We need an idler for a four-stage toy-car gearbox: it turns freely on the output shaft and passes drive between two gears on a parallel pin 11.4 mm away. Two go in each car, so 40,000 a year.

Heights are from the case's joint face. The shaft under you is 4.0 mm at height 5.4 and narrows 0.6° a side downward. You lie on a case boss at −1, 6.8 mm across, and the shaft's own wheel lies on you at 5.4. A 10-tooth pinion (module 0.5, 20°, shift +0.3) drives you 3.6:1. Its teeth are free from −1.65 to 1.3, and a crown gear's teeth lie below that. You drive a 30-tooth wheel, no shift, 1.875:1, between 3.3 and 4.7. The case leaves a radius of 9.8.

The worst torque on you is 28 mN m, with the motor stalled; free speed is about 850 rpm. Grease is shared with the other gears.

The ratios give the teeth: 36 on the driven wheel, 16 on the pinion. With the driver shifted by +0.3, the wheel takes −0.3. Its tip radius is then 9.45 mm, inside the case.

I make the wheel 2 mm thick, from −1 to 1, which keeps it 0.65 mm above the crown teeth. The pinion runs from there all the way to 5.4. The mesh needs only 1.4 mm of that, but the rest makes the gear its own spacer between the case boss and the shaft's wheel, with no washers.

The bore is 4.2 mm at the top and narrows with the shaft, so the 0.2 mm of play is the same along its 6.4 mm, and the mould's core draws out easily. A 0.3 mm chamfer leads the shaft in. Under the pinion's roots 1.1 mm of wall remains. At stall its teeth see 28 / 4 = 7 N. They are 0.68 mm thick at the foot, 0.7 mm below the pitch line, so over the 1.4 mm mesh that bends them to 7 × 0.7 / (1.4 × 0.68² / 6) = 45 MPa, about two thirds of what moulded acetal yields at. Nearer the tip a second pair of teeth shares the force; one tooth that took it all at its tip would reach about 65 MPa, which is yield. So stall leaves little in reserve, and the mesh must not become narrower.

The part in build123d (millimetres):

```python
"""Second gear."""

import math
from build123d import *

UP = (Align.CENTER, Align.CENTER, Align.MIN)
SIDES = (-1, 1)  # left, right
FINE_DRAFT = 0.6  # degrees a side, on the bore and the shaft
FINE_LEAN = math.tan(math.radians(FINE_DRAFT))
PLAY = 0.2  # on the diameter of moulded running fits
LEAD_IN = 0.3  # chamfer at the mouth of a gear's bore
MODULE, PRESSURE_ANGLE, BACKLASH = 0.5, 20, 0.08
PINION_FORM = (1, 1.6)
WHEEL_FORM = (1.2, 1.45)
SECOND_Z = 36
SECOND_PINION_Z = 16
CROWN_SHIFT = 0.3
SECOND_LEVELS = (-1, 1, 5.4)  # underside and top of the wheel, top of its pinion
OUTPUT_LEVELS = (-6, SECOND_LEVELS[-1], 7.5, 7.7, 11, 18.2)  # journal, wheel, shoulder, round, flats, end
JOURNAL_D = 4


def polar(radius, degrees):
    return (radius * math.cos(math.radians(degrees)), radius * math.sin(math.radians(degrees)))


def cored_hole(diameter, depth, lead_in=0.0):
    """Cuts a drafted hole along +z from each of the current locations; the diameter is its mouth's."""
    Cone(diameter / 2, diameter / 2 - depth * FINE_LEAN, depth, align=UP, mode=Mode.SUBTRACT)
    if lead_in:
        Cone(diameter / 2 + lead_in, diameter / 2 - 0.1, lead_in + 0.1, align=UP, mode=Mode.SUBTRACT)


def journal_d(level):
    return JOURNAL_D - 2 * (OUTPUT_LEVELS[1] - level) * FINE_LEAN


def gear_outline(teeth, form, shift=0.0):
    """Involute teeth, the first on +x."""
    pitch, angle = MODULE * teeth / 2, math.radians(PRESSURE_ANGLE)
    base, root, tip = pitch * math.cos(angle), pitch - (form[1] - shift) * MODULE, pitch + (form[0] + shift) * MODULE
    thickness = MODULE * (math.pi / 2 + 2 * shift * math.tan(angle)) - BACKLASH

    def half(radius):
        rolled = math.acos(min(1, base / radius))
        return math.degrees(thickness / (2 * pitch) + math.tan(angle) - angle - math.tan(rolled) + rolled)

    foot = root + 0.2 * MODULE  # the root is rounded from here down
    start = base if base > foot + 0.05 else foot
    flank = (start, (start + tip) / 2, tip)
    with BuildSketch() as outline:
        with BuildLine():
            for k in range(teeth):
                middle = 360 * k / teeth
                for s in SIDES:
                    ThreePointArc(*[polar(r, middle + s * half(r)) for r in flank])
                    if start > foot:
                        Line(polar(foot, middle + s * half(start)), polar(start, middle + s * half(start)))
                Line(polar(tip, middle - half(tip)), polar(tip, middle + half(tip)))
                ThreePointArc(polar(foot, middle + half(start)), polar(root, middle + 180 / teeth), polar(foot, middle + 360 / teeth - half(start)))
        make_face()
    return outline.sketch


under, step, top = SECOND_LEVELS
with BuildPart() as gear:
    extrude(Plane.XY.offset(under) * gear_outline(SECOND_Z, WHEEL_FORM, -CROWN_SHIFT), step - under)
    extrude(Plane.XY.offset(step) * gear_outline(SECOND_PINION_Z, PINION_FORM), top - step)
    with Locations(Plane.XY.offset(top).reverse()):
        cored_hole(journal_d(top) + PLAY, top - under, LEAD_IN)

result = gear.part
```
